A pool robot's lid needs a catch that closes by a push and opens with the thumbs, thousands of times, in chlorinated water. Measured from the lid's hinge axis, forward and square to the lid, the lid offers two bosses for 2.9 mm screws, 48 mm either side of the middle and 190 mm forward, with their feet 9.5 mm below the axis. Its front edge leaves a bay 119 mm wide.

The hull below has a 3 mm ledge whose top lies 22 mm below the axis. Two notches go through it, from 35.5 to 60 mm on each side of the middle, and their front edges lie 213.3 mm forward at the ledge's top and 214 mm at its underside. Ahead of them the hull rises to a rim 5.5 mm above the ledge, with its inner edge 216 mm forward. The catch carries only the lid's weight and a hand's pull. Yearly need: 20,000.

The catch works by bending, so I choose acetal, which springs back after many cycles and takes up little water. It is one moulding, with no separate spring.

A lip along the top gives the thumbs a hold. Two legs, 21 mm wide and 2 mm thick, hang from it into the notches. A middle plate between them fills the front and carries a shelf with the two screw holes. The legs join only at the lip, so they bend over their full length.

Each barb reaches about 2 mm under the notch's front edge. On its arc about the hinge it must give way by about 3.2 mm to pass the ledge's upper edge. Over 26 mm that strains the leg by 1.5 x 2 x 3.2 / 26² = 1.4%, which acetal stands for a short push. The barb's underside is a long ramp for closing. It meets the rim first, which eases the leg back so that its blunt foot misses the ledge. The barb's top slopes too, so a firm push lets it go and no release button is needed.

The part in build123d (millimetres):

```python
"""Latch."""

import math
from build123d import *

THIN = 2.5
FINE = 0.6
SMALL_CLEAR = 3.2
LATCH_HALF = 59
LATCH_SLIT = 36.5
LATCH_SCREW = (48, -190)
LATCH_SHELF = -9.5


def tan(degrees):
    return math.tan(math.radians(degrees))


SIDE = Plane.YZ  # sketch in (y, z), depth along x


def centred(half, y0, y1, r=0, back=None):
    back = r if back is None else back
    return [(-half, y0, r), (half, y0, r), (half, y1, back), (-half, y1, back)]


def both_sides(half):
    return half + [(-x, *rest) for x, *rest in reversed(half) if x > 0]


def bends(corners):
    """Each corner's point, the directions into and out of it, and its radius."""
    points = [Vector(*c[:2]) for c in corners]
    for k, (p, c) in enumerate(zip(points, corners)):
        yield p, (p - points[k - 1]).normalized(), (points[(k + 1) % len(points)] - p).normalized(), c[2] if len(c) > 2 else 0


def runs(corners, z=0):
    """The outline's lines (start, end) and arcs (start, middle, end) at height z."""
    turns, lift = [], Vector(0, 0, z)
    for p, a, b, r in bends(corners):
        half = math.acos(max(-1, min(1, a.dot(b)))) / 2
        reach = r * math.tan(half)
        points = [p - a * reach, p + (b - a).normalized() * (r / math.cos(half) - r), p + b * reach] if r else [p]
        turns.append([q + lift for q in points])
    found = []
    for here, there in zip(turns, turns[1:] + turns[:1]):
        found += [here] * (len(here) == 3) + [[here[-1], there[0]]] * ((here[-1] - there[0]).length > 1e-6)
    return found


def edge(run):
    return Edge.make_line(*run) if len(run) == 2 else Edge.make_three_point_arc(*run)


def face(corners, z=0):
    return Face(Wire([edge(run) for run in runs(corners, z)]))


class Slab(BasePartObject):
    """An outline extruded straight from z0 to z1."""

    def __init__(self, corners, z0, z1, on=Plane.XY, mode=Mode.ADD):
        super().__init__(Solid.extrude(face(corners, z0), (0, 0, z1 - z0)).transform_shape(on.reverse_transform), mode=mode)


class Turned(BasePartObject):
    """A profile (radius, height) revolved about z, at one or several places."""

    def __init__(self, profile, at=(0, 0), on=Plane.XY, mode=Mode.ADD):
        solid = Solid.revolve(face(profile).rotate(Axis.X, 90), 360, Axis.Z)
        places = at if isinstance(at, list) else [at]
        super().__init__(Compound([solid.moved(on.location * Pos(*place)) for place in places]), mode=mode)


class Peg(Turned):
    """A boss, pin or hole of diameter d at z0, which narrows toward z1 by its draft."""

    def __init__(self, d, z0, z1, at=(0, 0), draft=0, on=Plane.XY, mode=Mode.ADD):
        super().__init__([(0, z0), (d / 2, z0), (d / 2 - abs(z1 - z0) * tan(draft), z1), (0, z1)], at, on, mode)


CUT, KEEP, ASIDE = Mode.SUBTRACT, Mode.INTERSECT, Mode.PRIVATE
LATCH_PLATE = [(-206.3, 0), (-213, -17), (-212.6, -21.5)]  # its front face, from the lip down to just above the ledge

back = [(v + 2, w) for v, w in reversed(LATCH_PLATE)]
barb = [(-212.4, -24.4), (-216, -26.1), (-216, -26.7), (-212.4, -33), (-211, -33)]  # its ramp lets go at a push of the thumbs
shelf = LATCH_SHELF
with BuildPart() as latch:
    Slab([(-221, THIN - 0.4), (-221, 0.2), (LATCH_PLATE[0][0], 0), (LATCH_PLATE[0][0] + 2, 0), (-198, 0.1), (-198, THIN - 0.1), (-204, THIN + 0.1)], -70, 70, SIDE)
    Slab(centred(LATCH_HALF, -220, -199, 11, 0), -1, 4, mode=KEEP)
    Slab(LATCH_PLATE + back, -LATCH_SLIT + 0.8, LATCH_SLIT - 0.8, SIDE)
    for s in (-1, 1):  # snap legs
        Slab(LATCH_PLATE + barb + back, s * (LATCH_SLIT + 0.8), s * (LATCH_HALF - 0.5), SIDE)
    top = lambda v: shelf - (v - LATCH_SCREW[1] + 3) * tan(FINE)
    plan = both_sides([(30, -209.5, 0), (30, -198, 0), (LATCH_SCREW[0] + 6, -198, 0), (LATCH_SCREW[0] + 6, LATCH_SCREW[1] + 5.5, 4)])
    add(Slab(plan, shelf - THIN, 0, mode=ASIDE) & Slab([(-212, -20), (-180, -20), (-180, top(-180)), (-212, top(-212))], -70, 70, SIDE, ASIDE))
    Peg(SMALL_CLEAR, shelf - 4, shelf + 1, [(s * LATCH_SCREW[0], LATCH_SCREW[1]) for s in (-1, 1)], mode=CUT)

result = latch.part
```
